Task: squeeze a slit sleeve onto a 19 mm motor shaft, firmly enough to carry 45 N m in an emergency stop and 18 N m all day, at up to 3,500 rpm.

The sleeve is 21.97 mm across and 12.7 mm long, with a 1.5 mm wall. Two opposite slits, 1.5 mm wide, start at its free end, which is the datum. At its root it meets a 30 mm shoulder. A 2.5 mm hole goes through its wall 4.2 mm from the datum, a quarter turn from the slits; use it to keep the slack collar in place.

A fitter comes in with a hexagon key through two 8 mm holes in the housing, 6.7 mm from the datum. They enter from opposite sides, each 14.5 mm off the axis, on opposite sides of it. The housing's bore is 52 mm, and a fixed ring starts at 13.2 mm. Build rate: 2,000 a year.

Two M5 screws, set in from opposite sides on the lines of the access holes, also balance each other at speed. At 9 N m each pulls about 9 kN, and the shaft holds 0.15 × 18,000 × 0.019 = 51 N m dry. An oiled shaft holds only about 34 N m, so it must be wiped clean. The screws must be class 12.9: 9 kN puts about 630 MPa on an M5 thread's 14.2 mm², and with the twist of tightening a class 8.8 screw would yield.

The collar is turned from 42CrMo4, 40 mm across and 12 wide. The screw heads reach 22 mm from the axis, 4 mm clear of the housing. One slit cuts right through; opposite, it leaves a 1.5 mm bridge as a hinge, so the collar stays one piece.

The bore is 22 mm, but opens to 23 mm over the 5 mm next to the sleeve's stiff root. The force then goes into the free end, which can close. A 2 mm cross hole takes a spring pin that reaches into the sleeve's hole.

The part in CadQuery (millimetres):

```python
"""Clamp collar. z = 0 is the middle of its width, 6.7 mm from the sleeve's free end; +z points to the sleeve's root."""

import cadquery as cq

LEAD = 0.3  # lead-in of small seats and holes
CLEAR = {3: 3.4, 4: 4.5, 5: 5.3}
COUNTERBORE = {3: 6, 4: 7.5, 5: 9}
COLLAR_PIN = (2, 10)
CLAMP_OFFSET = 14.5
CLAMP_D, CLAMP_W, CLAMP_BORE = 40, 12, 22
CLAMP_RELIEF_D, CLAMP_RELIEF_L = 23, 5  # the collar stays off the sleeve's stiff root
CLAMP_SCREW = 5
CLAMP_SEAT = 6.5
COLLAR_PIN_Z = -CLAMP_RELIEF_L / 2
SLIT_W = 1.5
BRIDGE = 1.5

half = CLAMP_W / 2
collar = (
    cq.Workplane("XY", origin=(0, 0, -half))
    .circle(CLAMP_D / 2)
    .extrude(CLAMP_W)
    .copyWorkplane(cq.Workplane("XY", origin=(0, 0, half)))
    .cboreHole(CLAMP_BORE, CLAMP_RELIEF_D, CLAMP_RELIEF_L)
)
collar = collar.faces("<Z or >Z").edges().chamfer(LEAD)
collar = (
    collar.edges("%CIRCLE")
    .edges(cq.selectors.RadiusNthSelector(0))
    .edges(">Z")
    .chamfer(LEAD)
)

screw = (
    cq.Workplane("YZ", origin=(CLAMP_D / 2, CLAMP_OFFSET, 0))
    .circle(COUNTERBORE[CLAMP_SCREW] / 2)
    .extrude(-(CLAMP_D / 2 - CLAMP_SEAT))
    .moveTo(0, 0)
    .circle(CLEAR[CLAMP_SCREW] / 2)
    .extrude(-CLAMP_D / 2)
    .moveTo(0, 0)
    .circle(CLAMP_SCREW / 2)
    .extrude(-CLAMP_D)
)
collar = collar.cut(screw).cut(screw.rotate((0, 0, 0), (0, 0, 1), 180))

collar = collar.copyWorkplane(
    cq.Workplane("YZ", origin=(CLAMP_D / 2, 0, COLLAR_PIN_Z))
).cskHole(COLLAR_PIN[0], COLLAR_PIN[0] + 2 * LEAD, 90, depth=CLAMP_D / 2)

slit = cq.Workplane("XY").box(SLIT_W, CLAMP_D, CLAMP_W).translate((0, BRIDGE, 0))

result = collar.cut(slit)
```
